Design the jaw that presses on a cajon's side and holds a drumming rail there. The datum is the clamp screw's axis, which meets the side 19 mm behind the cajon's front face.

- An M6 screw pushes the jaw's outer side with 300 N and turns against it.
- Two M4 countersunk guide screws, 20 mm above and below the axis, are fixed in the jaw from the cajon's side and run through the holder outside.
- A rubber pad, 52 high × 30 × 3 mm and centred on the axis, is glued over their heads. It squeezes to 2.6 mm.
- The jaw also sets the rail's distance from the front: two stick-on bumpers, 8 mm across and 2 mm high, 16 mm above and below the axis, must meet the front face within 12 mm of its edge.
- On the widest cajon, 12 mm remain between its side and the holder for jaw and pad.
- Flanges above and below stand 54 mm apart; the rail's posts begin 7 mm in front of the cajon.
- 100 a year.

Pressing on the side and stopping against the front are two faces at a right angle, so the jaw is an L, milled from sawn 6061 bar, tumbled and painted.

The main leg is 8 mm thick. With the squeezed pad that makes 10.6 mm of the 12 available. It also leaves 5.5 mm of M4 thread beyond the 2.5 mm countersinks, which sink the heads under the pad. A seat 6.5 mm wide and 2 mm deep keeps the clamp screw's end on centre.

The lip is 4 mm thick and stands 12 mm out from the main leg. Its back face lies 2 mm in front of the cajon, exactly the bumpers' height. With the bumpers 7.5 mm in from the jaw's face, they stay within 9 mm of the cajon's edge. The jaw is 52 mm high, like the pad, and 40 mm from front to back.

The model, in CadQuery:

```python
"""Clamp jaw. Origin on the clamp screw's axis, in the face under the pad; x runs up, y toward the cajon's back, z away from its side."""

import cadquery as cq

HOLDER_W = 30
JAW_L, JAW_T = 52, 8
JAW_SEAT_D = 6.5
JAW_SEAT = 2
JAW_W = 40
LIP_L = 12
LIP_T = 4
JAW_FRONT = HOLDER_W / 2 - JAW_W
STUD_Z = 20
STUD_HEAD = 9

plate = cq.Workplane("XY", origin=(0, JAW_FRONT, 0)).box(
    JAW_L, JAW_W, JAW_T, centered=(True, False, False)
)
lip = cq.Workplane("XY", origin=(0, JAW_FRONT, -LIP_L)).box(
    JAW_L, LIP_T, LIP_L, centered=(True, False, False)
)

jaw = (
    plate.union(lip)
    # seat of the clamp screw
    .copyWorkplane(cq.Workplane("XY", origin=(0, 0, JAW_T)))
    .hole(JAW_SEAT_D, JAW_SEAT)
    # M4, head of ISO 10642
    .copyWorkplane(cq.Workplane("XY").workplane(invert=True))
    .pushPoints([(-STUD_Z, 0), (STUD_Z, 0)])
    .cskHole(4, STUD_HEAD, 90)
)

result = jaw
```
